Outer side wall of a triangular track unit. Seen from inside, one corner up; origin on the axle.
- Hub flange: 36.96 mm pilot; six M2.5 screws on a 23.5 mm radius, the first at 30°.
- Three corner shafts, 4 mm at their ends, 102.65 mm out at −30°, 90° and 210°. They must shift 3.5 mm outward for tension and 13 mm inward for fitting the chain.
- Three cross bars, 66 mm out at the same angles, each with three M2.5 threads 12.5 mm apart. Their screw heads must lie flush.
- A pinion's flanged bearing, 16 mm outside, at (−10, 42.85); tooth force 242 N.
- Four servo screws behind the plate, at x = ±24, y = 37.85 and 47.85, are tightened last, from outside.
- Treads pass 68 mm from the axle along the sides, and 16.6 mm from each corner shaft.
- Four a year.

Many holes in a flat wall, four times a year: I have it cut by laser from 3 mm 6061, then bore and drill what must be accurate. A 3 mm plate takes an M2.5 countersunk head, 1.55 mm deep, and gives the hub's screws 3 mm of thread.

The outline is a triangle with its sides 62 mm from the axle and its tips rounded at 11 mm, which stays inside the treads everywhere. Radial slots of 22 × 4.2 mm guide the corner shafts, with 3.85 mm of travel outward and 14 mm inward.

The hub's 37 mm pilot and the pinion's bearing seat are bored, as their distance sets the gear mesh. The seat is 15.985 mm, so the bearing's ring is pressed in, and its flange rests on the outer face. Four 4 mm holes let a key reach the servo's screws once the pinion stands in its bearing.

The model, in CadQuery:

```python
"""Outer plate."""

import math
import cadquery as cq

CLEARANCE_HOLE = {2: 2.4, 2.5: 2.9, 3: 3.4}  # ISO 273 medium
SUNK_HEAD = 2.24  # ISO 10642 head, in diameters
BEARINGS = {"686": (6, 13, 5), "688": (8, 16, 5), "6800": (10, 19, 5), "6803": (17, 26, 5), "6804": (20, 32, 7)}
SEATS = {size: outside - 0.015 for size, (_, outside, _) in BEARINGS.items()}  # N7: the outer rings are pressed in
EDGE = 0.3  # lead-in on turned edges
SERVO_NOSE = 10
SERVO_TAIL = 30
EAR_HOLES = [(x, y) for x in (SERVO_NOSE + 4, -SERVO_TAIL - 4) for y in (-5, 5)]  # standard 48 x 10 pattern
SERVO_MID = (SERVO_NOSE - SERVO_TAIL) / 2
AXLE_MODULE = 1
AXLE_TEETH, TURN_PINION_TEETH = 66, 22  # one turn of the servo is one side of the triangle, so its encoder always tells how the track stands
AXLE_CENTRES = AXLE_MODULE * (AXLE_TEETH + TURN_PINION_TEETH) / 2
PLATE_T = 3
PLATE_APOTHEM, PLATE_TIP_R = 62, 11
CORNERS = (-30, 90, 210)
SLOT_FROM, SLOT_TO, SLOT_W = 86.5, 108.5, 4.2
HUB_PILOT = 37
HUB_SCREW = BAR_SCREW = 2.5
HUB_SCREW_R = 23.5
BAR_R, BAR_SCREWS = 66, (-12.5, 0, 12.5)
TURN_SERVO_AT = (-SERVO_MID, math.sqrt(AXLE_CENTRES**2 - SERVO_MID**2))
EAR_ACCESS_D = 4  # for the key to the servo's screws
BELOW = cq.Plane(origin=(0, 0, 0), xDir=(-1, 0, 0), normal=(0, 0, -1))  # the underside, with x running the other way


def polar(radius, angle):
    return radius * math.cos(math.radians(angle)), radius * math.sin(math.radians(angle))


HUB_SCREWS = [polar(HUB_SCREW_R, a) for a in range(30, 390, 60)]
PLATE_BAR_HOLES = [
    (x - y * math.sin(math.radians(a)), z + y * math.cos(math.radians(a)))
    for a in CORNERS
    for x, z in [polar(BAR_R, a)]
    for y in BAR_SCREWS
]


def make_outer_plate():
    plate = (
        cq.Workplane("XY")
        .polyline([polar(2 * PLATE_APOTHEM, a) for a in CORNERS])
        .close()
        .extrude(PLATE_T)
        .edges("|Z")
        .fillet(PLATE_TIP_R)
    )
    slots = (
        cq.Workplane("XY")
        .polarArray((SLOT_FROM + SLOT_TO) / 2, CORNERS[0], 360, 3)
        .slot2D(SLOT_TO - SLOT_FROM, SLOT_W)
        .extrude(PLATE_T)
    )
    # the turn servo's screws are tightened last, when its pinion stands in its bearing
    ear_access = (
        cq.Workplane("XY")
        .pushPoints([(x + TURN_SERVO_AT[0], y + TURN_SERVO_AT[1]) for x, y in EAR_HOLES])
        .circle(EAR_ACCESS_D / 2)
        .extrude(PLATE_T)
    )
    hub_holes = cq.Workplane("XY").pushPoints(HUB_SCREWS).circle(HUB_SCREW / 2).extrude(PLATE_T)
    plate = plate.cut(slots).cut(ear_access).cut(hub_holes)

    # bearing seats with their lead-ins, and sunk screws, all from the underside
    return (
        plate.copyWorkplane(cq.Workplane(BELOW))
        .pushPoints([(0, 0)])
        .cskHole(HUB_PILOT, HUB_PILOT + 2 * EDGE, 90)
        .pushPoints([TURN_SERVO_AT])
        .cskHole(SEATS["688"], SEATS["688"] + 2 * EDGE, 90)
        .pushPoints([(-x, y) for x, y in PLATE_BAR_HOLES])
        .cskHole(CLEARANCE_HOLE[BAR_SCREW], SUNK_HEAD * BAR_SCREW, 90)
    )


result = make_outer_plate()
```
